Each arm of a ship turret's yoke ends in an open barrel with a motor or encoder inside, and a cap must close it against sea water yet come off for service. Distances run outward from the barrel's end face. The barrel is 186 mm across, with a 166 mm mouth 10 mm deep and eight M3 threads at radius 88 from 0°. The works inside reach +9 at radius 73, +11 at radius 70 and +15 within radius 52, and a small socket stands up to +16.5 within radius 37. The cap may stand out 35 mm at most, and the end face lies 197 mm from the turret's turning axis, so bulk far out widens the circle it sweeps. Pressure inside can reach 0.3 bar, and people push on the caps by hand with 90 N. With two to a turret, 80 are needed a year.

The cap follows what lies under it. The inside is flat at +18 out to radius 52, 1.5 mm over the socket, then slopes down to +10 at radius 77. The outside is crowned to +25 in the middle but only +16 at its 166 mm shoulder. A flat face at +25 would sweep a circle of 474 mm; this one sweeps 457 mm.

It is round all over, so I turn it from 6061 bar and paint it. The wall is 7 mm at the crown and about 3.4 mm at its thinnest, by the inner corner.

A spigot of 165.9 mm enters the mouth by 8 mm with an O-ring in its side, so the seal doesn't depend on how hard the screws pull. At 0.3 bar the cap is pushed off with 650 N, or 81 N for each M3 screw. Their heads sink into the sloping rim. Two M4 jacking threads lift the cap off its O-ring, and the shoulder has a 0.5 mm chamfer for the hands that push there.

The model, in OpenSCAD:

```openscad
// Side cap. Z runs outward from the turret's turning axis, so the barrel's end face lies at z = 197.

$fn = 96;
TURNED_FN = 360;  // facets of the large turned faces
eps = 0.01;

COVER_FIT = 0.05;
BREAK = 0.5;  // chamfer of turned edges, and of the cut edges that a hand meets
GROOVE_W = 2.65;
GROOVE_DEEP = 1.5;
CLEARANCE = 3.4;    // for M3
COUNTERBORE = 6.2;  // for M3
BARREL_R = 93;
BARREL_END = 197;
BARREL_MOUTH_R = 83;
CAP_RIM = 200;
CAP_STEP_R = 83;
CAP_STEP = 207;
CAP_SHOULDER = 213;
CAP_CROWN = 222;
CAP_ROOM_R = 77;
CAP_FLOOR_R = 52;
CAP_FLOOR = 215;
CAP_SPIGOT = 189;

CAP_SCREW_R = 88;
CAP_SCREW_COUNT = 8;
CAP_SCREW_GRIP = 3.5;  // from the joint face to the underside of the head
CAP_SCREW_SUNK = 3.5;
CAP_SCREW_RISE = 2;    // how far the metal may stand above the place
CAP_SCREW_TOP = CAP_SCREW_GRIP + CAP_SCREW_SUNK;
CAP_JACK_D = 4;
CAP_JACK_SUNK = 3;

CAP_DOME_R = (pow(CAP_STEP_R - BREAK, 2) + pow(CAP_CROWN - CAP_SHOULDER, 2)) / (2 * (CAP_CROWN - CAP_SHOULDER));
CAP_DOME_ANGLE = asin((CAP_STEP_R - BREAK) / CAP_DOME_R);
CAP_DOME_STEPS = 48;
CAP_SPIGOT_R = BARREL_MOUTH_R - COVER_FIT;

SIDE_CAP = concat(
    [
        [0, CAP_FLOOR],
        [CAP_FLOOR_R, CAP_FLOOR],
        [CAP_ROOM_R, CAP_STEP],
        [CAP_ROOM_R, CAP_SPIGOT + BREAK],
        [CAP_ROOM_R + BREAK, CAP_SPIGOT],
        [CAP_SPIGOT_R - BREAK, CAP_SPIGOT],
        [CAP_SPIGOT_R, CAP_SPIGOT + BREAK],
        [CAP_SPIGOT_R, BARREL_END],
        [BARREL_R - BREAK, BARREL_END],
        [BARREL_R, BARREL_END + BREAK],
        [BARREL_R, CAP_RIM],
        [CAP_STEP_R, CAP_STEP],
        [CAP_STEP_R, CAP_SHOULDER - BREAK]
    ],
    [
        for (i = [0 : CAP_DOME_STEPS])
            let (a = CAP_DOME_ANGLE * (1 - i / CAP_DOME_STEPS))
                [CAP_DOME_R * sin(a), CAP_CROWN - CAP_DOME_R * (1 - cos(a))]
    ]
);
CAP_GROOVE = [BARREL_MOUTH_R, BARREL_END - 4];

module o_ring_groove(groove) {
    translate([groove[0] - GROOVE_DEEP, groove[1] - GROOVE_W / 2])
        square([GROOVE_DEEP + 0.1, GROOVE_W]);
}

// Places on a circle, at the height of the joint face.
module circle_of(radius, count, start = 0) {
    for (k = [0 : count - 1])
        rotate([0, 0, start + 360 * k / count])
            translate([radius, 0, BARREL_END])
                children();
}

// A counterbored through hole that stands on the joint face.
module drill(d, depth, counterbore_d, counterbore_depth, rise) {
    translate([0, 0, -eps])
        cylinder(d = d, h = depth + rise + eps);
    translate([0, 0, depth - counterbore_depth])
        cylinder(d = counterbore_d, h = counterbore_depth + rise + eps);
}

difference() {
    rotate_extrude($fn = TURNED_FN)
        difference() {
            polygon(SIDE_CAP);
            o_ring_groove(CAP_GROOVE);
        }

    // Cap screws
    circle_of(CAP_SCREW_R, CAP_SCREW_COUNT)
        drill(CLEARANCE, CAP_SCREW_TOP, COUNTERBORE, CAP_SCREW_SUNK, CAP_SCREW_RISE);

    // Cap jacks
    circle_of(CAP_SCREW_R, 2, 22.5)
        drill(CAP_JACK_D, CAP_SCREW_TOP, COUNTERBORE, CAP_JACK_SUNK, CAP_SCREW_RISE);
}
```
